Two nested drive shafts enter a robot's wrist through this plate. It holds the bearing that locates them and keeps the gear oil of the wrist apart from the gearbox behind.

Datum: the wrist centre, z rearward.
- The wrist body is cast aluminium. Its bore is 232 H7 from z = 283 to 310, with a shoulder at 283 that is open to 208 mm.
- The gearbox's front face is at z = 302, with a 70 mm opening that is 8 mm deep.
- The bearing is 40 x 68 x 15, at z = 283 to 298. A retaining plate, 3 mm thick with four M5 clearance holes on an 84 mm circle, holds its outer ring from the front.
- An oil seal of 40 x 55 x 7 ends at z = 309.

The bevel gears push the shafts rearward with about 600 N at peak torque. The wrist warms up in use. 500 plates a year.

The plate must stay tight in an aluminium body as it warms. Steel would loosen, so it is 6061-T6, turned from bar. Its rim is drawn at 232.06 mm and turned to between 232.05 and 232.08 mm. It is pressed with sealant into the 232 mm bore, against the shoulder, and seals without a cord. An H7 bore may be as wide as 232.046 mm: a rim of 232.04 mm could sit 0.006 mm loose in it and let oil past, while this one is 0.004 to 0.08 mm tight.

It fills the 19 mm between the body's shoulder and the gearbox. A hub of 68 mm goes on into the gearbox's opening with 1 mm to spare all round, and gives the oil seal its full 7 mm seat without lengthening the wrist.

The bearing's seat is 67.98 mm and 15 mm deep, flush with the front. Behind it the bore narrows to 55 mm. The shoulder this leaves is 6.5 mm high and takes the 600 N directly. The same 55 mm bore runs on as the seat of the oil seal, so one chucking bores both true to each other.

Four M5 threads, 11 mm deep, hold the retaining plate.

The model, in build123d:

```python
"""Bearing plate."""

import math
from collections import namedtuple
from types import SimpleNamespace as Sizes
from build123d import *

Holes = namedtuple("Holes", "face points d depth kind seat pitch", defaults=("clear", None, None))
Round = namedtuple("Round", "outside inside grooves", defaults=((), ()))


def circle_of(pcd, count, first=0.5):
    """Evenly spaced places; the first lies that share of a step past +x."""
    return [polar(pcd / 2, 360 * (k + first) / count) for k in range(count)]


def polar(r, degrees):
    return r * math.cos(math.radians(degrees)), r * math.sin(math.radians(degrees))


def steps(start, *lengths):
    """A stepped outline from z = start; each step is (diameter, z of its end)."""
    ends = [start, *(z for _, z in lengths)]
    return [(d, z) for k, (d, _) in enumerate(lengths) for z in ends[k:k + 2]]


def facing(way, x=0, y=0, z=0):
    """The plane through a point that looks along an axis."""
    out = tuple((1 if way[0] == "+" else -1) * (way[1] == a) for a in "XYZ")
    return Plane((x, y, z), x_dir=(0, 1, 0) if way[1] == "X" else (1, 0, 0), z_dir=out)


def spring_dowel_holes(face, points, dowel, play=0):
    """Drilled holes for coiled spring dowels. These are about 0.5 over size when free: they grip both holes, and give where two patterns differ."""
    return Holes(face, points, dowel[0] + play, dowel[1] / 2 + 1, "blind")


LEAD_IN = 0.5
DRILL_POINT = 0.3  # of its diameter, at 118 degrees
TIGHT = 0.02
PITCH = {3: 0.5, 4: 0.7, 5: 0.8, 6: 1, 8: 1.25, 10: 1.5, 12: 1.75, 16: 2, 20: 2.5}
CLEAR = {3: 3.4, 4: 4.5, 5: 5.5, 6: 6.6, 8: 9, 10: 11, 12: 13.5, 16: 17.5, 20: 22}
SMALL_KEY = Sizes(w=6, h=6, length=16, sunk=3.5)  # DIN 6885 A
WRIST_DOWEL = (12, 30)
CASE_DOWEL = (10, 32)
DOWEL_PLAY = 0.15  # in the H12 holes of the reducers
DUCT_DEPTH = 170
A4 = Sizes(flange=280, t=20, body=232, back=-8, front=115, out=125, out_d=190, pcd=256, count=16, screw=10, bolt_pcd=140, bolts=12, bolt=12, dowel_pcd=152, ratio=231)
A5 = Sizes(flange=215, t=20, body=176, back=-18, front=46, out=58, out_d=140, pcd=196, count=16, screw=8, bolt_pcd=114, bolts=12, bolt=12, dowel_pcd=80, ratio=231)
A6 = Sizes(flange=222, t=20, body=180, back=-12, front=46, out=61, out_d=150, pcd=206, count=12, screw=8, bolt_pcd=100, bolts=12, bolt=10, dowel_pcd=70, ratio=151)
for unit in (A4, A5, A6):
    unit.case_points, unit.bolt_points, unit.dowel_points = circle_of(unit.pcd, unit.count, 0.5 * (unit is not A6)), circle_of(unit.bolt_pcd, unit.bolts), circle_of(unit.dowel_pcd, 4, 0)
    unit.case_holes = [Holes(facing("+Z", z=unit.t), unit.case_points, CLEAR[unit.screw], unit.t)]
    unit.carrier_holes = [Holes(facing("+Z", z=unit.out), unit.bolt_points, unit.bolt, 24, "tap"), spring_dowel_holes(facing("+Z", z=unit.out), unit.dowel_points, WRIST_DOWEL, DOWEL_PLAY)]
A5.case_dowels = circle_of(A5.pcd, 8)  # between the screws
A5.case_holes = [Holes(facing("-Z"), A5.case_points, CLEAR[8], A5.t), Holes(facing("-Z"), A5.case_dowels, CASE_DOWEL[0] + DOWEL_PLAY, A5.t)]
A5.carrier_holes[0] = Holes(facing("-Z", z=A5.back), A5.bolt_points, CLEAR[12], A5.out - A5.back, seat=(20, 13))
WRIST = Sizes(rear=310, neck=140, apex=215, gap=120, floor=148, face=220, swing=120, wall=11, cheek_walls=(21, 14), rim=24, room=104, plate=283, flat=147, pad=22)
PLATE_BEARING = (40, 68, 15)
TUBE_SEAL = (40, 55, 7)
PLATE_HUB = (68, WRIST.rear - 1)
# The rim is turned to 232.05 to 232.08, as its H7 bore may be 0.046 over size, and is pressed in with sealant
BEARING_PLATE = Round(steps(WRIST.plate, (A4.body + 3 * TIGHT, WRIST.rear + A4.back), PLATE_HUB), steps(WRIST.plate, (PLATE_BEARING[1] - TIGHT, WRIST.plate + PLATE_BEARING[2]), (TUBE_SEAL[1], PLATE_HUB[1])))
RETAINER = Sizes(bore=62, t=3, points=circle_of(84, 4))
RETAINER.outline = [(x, y, 11) for x, y in RETAINER.points]
BEARING_PLATE_HOLES = [Holes(facing("-Z", z=WRIST.plate), RETAINER.points, 5, 11, "tap")]


def spin(points, on=Plane.XY, mode=Mode.ADD):
    """Revolves an outline of (radius, height) about the normal of a plane."""
    with BuildSketch(Plane(on.origin, x_dir=on.x_dir, z_dir=-on.y_dir)) as outline:
        Polygon(*points, align=None)
    revolve(outline.sketch, Axis(on.origin, on.z_dir), mode=mode)


def disc(d, z0, z1, on=Plane.XY, mode=Mode.ADD, bore=0):
    spin([(bore / 2, z0), (d / 2, z0), (d / 2, z1), (bore / 2, z1)], on, mode)


def chamfered(shape):
    """The closed outline of a turned piece as (radius, z), with a lead-in at each square outer corner."""
    inside = shape.inside or [(0, shape.outside[0][1]), (0, shape.outside[-1][1])]
    points = [Vector(d / 2, z) for d, z in (*shape.outside, *inside[::-1])]
    outline = []
    for a, p, b in zip(points[-1:] + points, points, points[1:] + points[:1]):
        u, v = (p - a).normalized(), (b - p).normalized()
        square = p.X > 0 and u.cross(v).Z > 0.99 and min((p - a).length, (b - p).length) > 2 * LEAD_IN
        outline += [p - u * LEAD_IN, p + v * LEAD_IN] if square else [p]
    return [(p.X, p.Y) for p in outline]


def pilot(h):
    """Diameter and depth of the drilled hole under a thread or reamed seat."""
    if h.kind in ("clear", "blind"):
        return h.d, h.depth
    if h.kind.startswith("ream"):
        return round(h.d) - 0.25, h.depth + 3 * (h.kind == "ream")
    pitch = h.pitch or PITCH[h.d]
    return h.d - pitch, {"tap": h.depth + 3 * pitch, "tap through": h.depth, "duct": DUCT_DEPTH}[h.kind]


def drill(holes):
    """Cuts sets of holes; threads are plain, at their major diameter."""
    cutters = []
    for h in holes:
        (core, deep), (wide, sunk) = pilot(h), h.seat or (h.d, 0)
        outline = steps(1 + 2 * (h.kind == "blind"), *[(wide, -sunk)] * bool(sunk), *[(h.d, -h.depth)] * bool(h.depth), *[(core, -deep)] * (deep > h.depth))
        tip = max(deep, sunk) + DRILL_POINT * core * (h.kind in ("blind", "ream home"))
        wire = Wire.make_polygon([(d / 2, 0, z) for d, z in [(0, outline[0][1]), *outline, (0, -tip)]])
        cutter = Solid.revolve(Face(wire), 360, Axis.Z)
        cutters += [cutter.moved(h.face.location * Pos(x, y)) for x, y in h.points]
    if cutters:
        add(cutters, mode=Mode.SUBTRACT)


def keyseat(d, z, key=SMALL_KEY):
    with BuildSketch(Plane((round(d) / 2 - key.sunk, 0, z), x_dir=(0, 0, 1), z_dir=(1, 0, 0))) as slot:
        SlotOverall(key.length, key.w)
    extrude(slot.sketch, key.h, mode=Mode.SUBTRACT)


shape = BEARING_PLATE
holes = BEARING_PLATE_HOLES
keys = ()

with BuildPart() as piece:
    spin(chamfered(shape))
    for d, z0, z1 in shape.grooves:
        disc(d + 20, z0, z1, mode=Mode.SUBTRACT, bore=d)
    drill(holes)
    for key in keys:
        keyseat(*key)

result = piece.part
```
